Air passes from a floor robot's dust bin through an upright wall into the fan. Both joints need a seal, and one piece must serve both.

Datum: the axis of the air port, which is 28 mm across in the wall.

- Joint 1, bin to wall: gap 2.1 mm. The bin is lifted out and dropped in by hand, square to the port's axis, so its wall wipes across the seal. Its lower edge has a 1.4 mm chamfer.
- Joint 2, wall to fan housing: gap 2.1 mm. The fan is lowered in once, in the same way.
- Flat land round the port: at least 20 mm radius on all faces.
- Suction at the port: about 400 Pa. The port must not be narrowed.

Two go into each robot, 200,000 a year.

Sliding decides the material. A firm rubber ring would grip the bin or roll off the wall, so I use soft open-cell polyurethane foam, about 5 kPa at a quarter's squeeze. At 3 mm thick it closes to 2.1 mm, a squeeze of 30 percent, and the part that stands out, 0.9 mm beyond the gap, is less than the bin's 1.4 mm chamfer can lead in.

The ring is 28 mm inside, so the port keeps its full bore, and 38 mm outside. Those 5 mm of width give the glue a hold against the wiping and make a long path for leaks through the open cells. The push is about 518 mm² x 5 kPa = 2.6 N, a little more at this squeeze, which a hand hardly notices.

Rings cut from sheet on a steel-rule die need no moulding tool.

The model, in FreeCAD:

```python
"""Port gasket."""

import FreeCAD as App
import Part
from FreeCAD import Vector

FOAM_T = 3  # soft open-cell polyurethane, 5 kPa at a quarter's squeeze
AIR_PORT_D = 28

outside = AIR_PORT_D + 10
inside = AIR_PORT_D
thick = FOAM_T

piece = Part.makeCylinder(outside / 2, thick)
piece = piece.cut(Part.makeCylinder(inside / 2, thick))

result = piece
Part.show(result)
```
